- Pushes a stack of planks along a fixed rest by its lowest plank.
- Datum at the start of the stroke: x = 0 at the pushing face, positive in the push direction; z = 0 at the underside of the arm that carries the part.
- The arm's side stands from z = 0 to 40, and is flat from 6 to 34, between rounded corners. It ends at x = −290 and runs back from there.
- The lowest plank is 50 mm deep and stands on the rest at z = 70. Its edge waits at x = 25.
- The stroke is 400 mm. Near its end the part meets a fixed rib whose near face is at x = 380 and whose top is at z = 65. They must not touch.
- Force: up to 1,680 N if the stack jams.
- 24 a year, painted surroundings, oily zinc.

The face finishes 20 mm beyond the rib's near side, so the finger has to reach over it. That gives a hooked shape, cut by laser from 12 mm S235 plate.

The nose overhangs by 45 mm with its underside at z = 70. It passes 5 mm above the rib, and the neck behind it stops 25 mm short. The face is 35 mm high, so it meets the lowest plank only.

Behind the neck a bar 40 mm deep runs back and laps the arm's side by 150 mm for the weld. Its long edges lie over the arm's rounded corners, so the weld along them fills the groove between bar and corner. The push acts 67 mm above that bar's axis: 113 N m over 3,200 mm³ is 35 MPa, and the direct thrust adds 3.5. A sloping back carries the force from nose to bar without a sharp step. Edges are dressed, since people work beside it.

The model, in build123d:

```python
"""Push finger, drawn lying flat: y here is the brief's z, and z = 0 is the middle of the plate's thickness."""

from build123d import *

PLATE_T = 12
STATION_H = 160
STATION_Z = 710
SLIDE_ARM_Z = 840
SLIDE_ARM_H = 40
FINGER_L = 440
FINGER_W = 35
FINGER_UP = 35
FINGER_NOSE = 45
REST_H = 100
EDGE_BREAK = 0.3  # on the edges that a hand meets, dressed with a flap disc


def face_edges(part):
    """The edges round both faces of a plate, or both ends of a sawn length."""
    return part.faces().filter_by(Plane.XY).edges()


STATION_TOP = STATION_Z + STATION_H / 2
ARM_STRIP_H = STATION_TOP + REST_H - SLIDE_ARM_Z - SLIDE_ARM_H / 2  # from the arm's top up to the rest's

rest = SLIDE_ARM_H + ARM_STRIP_H
top, back = rest + FINGER_UP, FINGER_NOSE + FINGER_W
with BuildPart() as part:
    with BuildSketch():
        Polygon((0, rest), (0, top), (-back, top), (-back - 2 * FINGER_W, SLIDE_ARM_H), (-FINGER_L, SLIDE_ARM_H), (-FINGER_L, 0), (-FINGER_NOSE, 0), (-FINGER_NOSE, rest), align=None)
    extrude(amount=PLATE_T / 2, both=True)
    chamfer(face_edges(part), EDGE_BREAK)

result = part.part
```
